Two of these side plates, 5 mm apart, form the bones of a robot finger's first segment. Datum is the base axis: y to the palm, z to the fingertip.

Each takes a 3 mm shaft at (0, 0), pressed in or slipping through; gripped 2 mm pins at (-2.76, -2.89), which drives the finger, and (-3.3, 8.6); a free 2 mm hinge pin at (-4, 38); a 2 mm screw at (-4.4, 14.6); and 1.8 mm pegs at (0.3, 21.4) and (0.3, 28).

The pair works in a slot 7.5 mm wide, whose back wall is at y = -6.2 up to z = 10. Above that a cover's floor lies at y = -7.1, in a channel 7.1 mm wide. A fixed 2 mm pin at (2.5, -3.4) must stop the finger just past 92.6° of bend. A handle pulls 122.5 N on the pair at z = 24.5, square to it. Dry, indoors; 24,000 a year.

The channel leaves 1.05 mm for each plate, so thickness is 1 mm and the material must do the rest. The handle's moment is 122.5 N × 24.5 mm = 3.0 N m. At the drive pin, 4 mm from the axis, each plate takes 375 N, or about 190 MPa in the hole. Hard 301 strip bears that easily. At the second pin the pair bends at about 110 MPa.

A flat outline suits blanking in one stroke. The pin holes are reamed afterwards: 1.98 mm to grip, 2.03 mm for the hinge pin to turn. The shaft's hole has a 0.1 mm lead-in.

The neck stays at y = -5.8 to clear the slot's back wall, and the plate widens to y = -7 above it. Beside the hub a hollow of 1.2 mm radius under a small nose meets the fixed pin 2° past full bend, so the stop needs no extra piece. Three 3 mm windows save weight.

The model, in CadQuery:

```python
"""Load plate, drawn flat: the brief's y and z run along x and y here, and the thickness along z."""

import math
import cadquery as cq

FINGER_RANGE = 92.6
DRIVE_PIN_AT = 4
SECTOR_MID = 226.3
SHAFT_HOLE = 3
SHAFT_LEAD_IN = 0.1
PIN_D, PIN_RUN, PIN_TIGHT = 2, 2.03, 1.98  # dowels; holes reamed to run or to grip
HINGE = (-4, 38)
LINK_ANCHOR = (2.5, -3.4)
PLATE_T, PLATE_HUB, PLATE_EYE, PLATE_END, PLATE_BACK, PLATE_PALM, NECK_BACK = 1, 3, 2.5, 2.8, -7, 2.8, -5.8
PLATE_WINDOWS = (-3.8, (19, 24.7, 31), 3)  # y, z, diameter
STOP_PAST, STOP_R, STOP_NOSE = 2, 1.2, (2.4, 4.4, 0.8)  # the plates meet the anchor pin so far past shut, in a hollow under a nose
CROSS_PIN_AT = (-3.3, 8.6)
COVER_SCREW_AT = (-4.4, 14.6)
PIN_SLIP = 2.1
PEGS = ((0.3, 21.4), (0.3, 28))
PEG_D = 1.8


def polar(r, angle, centre=(0, 0)):
    return (centre[0] + r * math.cos(math.radians(angle)), centre[1] + r * math.sin(math.radians(angle)))


def turned(point, angle):
    """The point turned anticlockwise about the origin."""
    return polar(math.hypot(*point), math.degrees(math.atan2(point[1], point[0])) + angle)


def belt(circles):
    """The outline of a belt laid anticlockwise round circles (u, v, radius); a negative radius makes a hollow curve."""
    pairs = list(zip(circles, circles[1:] + circles[:1]))
    normals = [math.degrees(math.atan2(b[1] - a[1], b[0] - a[0]) - math.acos((a[2] - b[2]) / math.dist(a[:2], b[:2]))) for a, b in pairs]
    outline = cq.Workplane("XY").moveTo(*polar(circles[0][2], normals[-1], circles[0]))
    for (a, b), before, after in zip(pairs, normals[-1:] + normals, normals):
        sweep = (after - before) % 360 - 360 * (a[2] < 0)
        outline = outline.threePointArc(polar(a[2], before + sweep / 2, a), polar(a[2], after, a)).lineTo(*polar(b[2], after, b))
    return outline.close()


def plate_holes():
    """y, z and diameter of the reamed holes: output shaft, drive pin, cross pin, hinge pin."""
    return [(0, 0, SHAFT_HOLE), (*polar(DRIVE_PIN_AT, SECTOR_MID), PIN_TIGHT), (*CROSS_PIN_AT, PIN_TIGHT), (*HINGE, PIN_RUN)]


def plate_piercings():
    """For the shell's screw and the carrier's pegs, and to save weight."""
    y, heights, d = PLATE_WINDOWS
    return [(*COVER_SCREW_AT, PIN_SLIP), *((*at, PEG_D + 0.1) for at in PEGS), *((y, z, d) for z in heights)]


def plate_outline():
    hollow = turned(LINK_ANCHOR, FINGER_RANGE + STOP_PAST - math.degrees((STOP_R - PIN_D / 2) / math.hypot(*LINK_ANCHOR)))
    return belt([(*polar(DRIVE_PIN_AT, SECTOR_MID), PLATE_EYE), (0, 0, PLATE_HUB), (*hollow, -STOP_R), STOP_NOSE, (PLATE_PALM + 3, 8, -3),
                 (PLATE_PALM - 3, 29.5, 3), (*HINGE, PLATE_END), (PLATE_BACK + 1, 13.4, 1), (NECK_BACK - 1, 10.6, -1), (NECK_BACK + 1, 5, 1)])


def flat_piece(outline, thickness, holes):
    for u, v, d in holes:
        outline = outline.moveTo(u, v).circle(d / 2)
    return outline.extrude(thickness)


def make_load_plate():
    blank = flat_piece(plate_outline(), PLATE_T, [*plate_holes(), *plate_piercings()])
    return blank.faces("<Z").edges(cq.selectors.NearestToPointSelector((0, 0, 0))).chamfer(SHAFT_LEAD_IN)


result = make_load_plate()
```
